A 9 kg battery is pushed up from below by its latches and must neither rattle nor lift off them when the robot jolts at 2 g. Between its flat top and each of two straps of 2 mm aluminium, 30 mm wide with 162 mm between their 82 mm legs, there is a 7 mm gap for this part, which has to push down with up to 88 N and make up for tolerances in the battery's height. It stays in a closed, damp bay for years; 80 are needed a year.

The gap has to be filled by something that keeps pressing although battery heights vary. A 10 mm foam pad in the 7 mm gap does that: the 3 mm by which it is too thick leave room for a battery slightly high or low.

The pad is 100 × 24 mm, so it lies 3 mm inside each edge of the strap and well clear of its bends. To give 88 N it must press with 88 / 2,400 mm² = 37 kPa. The same force bows the strap: with I = 30 × 2³ / 12 = 20 mm⁴, E = 70 GPa and fixed feet, it rises by about 1.4 mm on average over the pad. The foam then stands at about 8.4 mm, so it must give its 37 kPa at 16% of squeeze; one that gives them only at 30% would press with about 88 × 3 / (3 + 1.4) = 60 N. This sets the foam's grade, which is to be confirmed on samples under a strap, as is its set after long compression.

It is laser cut from sheet, which needs no tool. Corners of 3 mm radius are less likely to peel once the pad is stuck to the strap.

CAD program (build123d, mm):

```python
"""Battery pad."""

from functools import cache
from build123d import *

PAD = (100, 24)
PAD_T = 10


def both(half):
    """A right half and its mirror image, in order round the outline."""
    return [*half, *[(-x, y) for x, y in reversed(half)]]


def rounded(corners, radius, plane=Plane.XY):
    area = sum(a[0] * b[1] - a[1] * b[0] for a, b in zip(corners, [*corners[1:], corners[0]]))
    with BuildSketch(plane) as outline:
        Polygon(*(corners if area > 0 else corners[::-1]), align=None)
        if radius:
            fillet(outline.vertices(), radius)
    return outline.sketch


def oblong(w, h, radius, centre=(0, 0), plane=Plane.XY):
    return rounded([(centre[0] + x, centre[1] + y) for x, y in both([(w / 2, -h / 2), (w / 2, h / 2)])], radius, plane)


@cache
def make_battery_pad():
    with BuildPart() as pad:
        extrude(oblong(*PAD, 3), PAD_T)
    return pad.part


result = make_battery_pad()
```
